- Carries heat from a ring-shaped motor controller board into the aluminium plate behind it: about 45 W, spread over the board.
- Board: 38 mm inside, 110 mm outside. It is screwed to four bosses on the plate, 5 mm across and 0.8 mm high, at radius 32.4 mm and 45°, 135°, 225° and 315°.
- Two supply joints stand out of the board's face at radius 32.4 mm, 171° and 189°; the plate has 6 mm recesses for them.
- Three motor leads with 3.5 mm jackets pass through 4.5 mm holes in the plate at radius 46 mm, 0°, 120° and 240°.
- Spray can reach the plate's far side; none may follow the leads to the board.
- 300 a year.

The gap is 0.8 mm and neither face is perfectly flat, so I want something soft that fills it under pressure. Heat-conducting silicone sheet 1 mm thick is squeezed by a fifth when the board is screwed down on its bosses.

The ring runs from 40 to 108 mm across, 1 mm inside each edge of the board. That leaves about 7,700 mm² for the heat. Even a modest grade of 1.5 W/m K drops only 45 × 0.0008/(1.5 × 0.0077) = 3 K.

The boss holes are 5.5 mm, so the pad never climbs onto a boss and holds the board off. The supply joints get 4.5 mm holes. The lead holes are 3.5 mm, the same as the jackets: when squeezed, the silicone closes round each lead and seals its way through the plate. A flat outline with nine holes is cut straight from sheet.

The part in build123d (millimetres):

```python
"""Thermal pad. It also closes round the motor's leads, and so seals their ways."""

import math
from build123d import *

PHASE_R = 46
PHASE_TURNS = (240, 0, 120)
PHASE_D = 4.5
ESC_R = 55
ESC_BORE_R = 19
ESC_SCREW_R = 32.4
PAD_T = 1
ESC_BOSS_D = 5
ESC_BUS_TURNS = (189, 171)
AWG14 = 3.5
FLIP = Rot(180, 0, 0)
HIGH = (Align.CENTER, Align.CENTER, Align.MAX)


def polar(r, turn):
    return r * math.cos(math.radians(turn)), r * math.sin(math.radians(turn))


def ring_of(r, turns, z=0):
    """Places on a circle, their z up."""
    return [Pos(*polar(r, turn), z) for turn in turns]


def every(count, first=0):
    return [first + k * 360 / count for k in range(count)]


def under(places):
    return [place * FLIP for place in places]


def annulus(inner, outer, z=0):
    with BuildSketch(Plane.XY.offset(z)) as plan:
        Circle(outer)
        Circle(inner, mode=Mode.SUBTRACT)
    return plan.sketch


def holes(places, d, depth, above=0):
    with Locations(*[place * Pos(0, 0, above) for place in places]):
        Cylinder(d / 2, depth + above, align=HIGH, mode=Mode.SUBTRACT)


ESC_SCREWS = ring_of(ESC_SCREW_R, every(4, 45))
ESC_JOINTS = ring_of(ESC_SCREW_R, ESC_BUS_TURNS)
PHASE_WAYS = ring_of(PHASE_R, PHASE_TURNS)

with BuildPart() as pad:
    extrude(annulus(ESC_BORE_R + 1, ESC_R - 1), PAD_T)
    holes(under(ESC_SCREWS), ESC_BOSS_D + 0.5, PAD_T)
    holes(under(ESC_JOINTS), PHASE_D, PAD_T)
    holes(under(PHASE_WAYS), AWG14, PAD_T)

result = pad.part
```
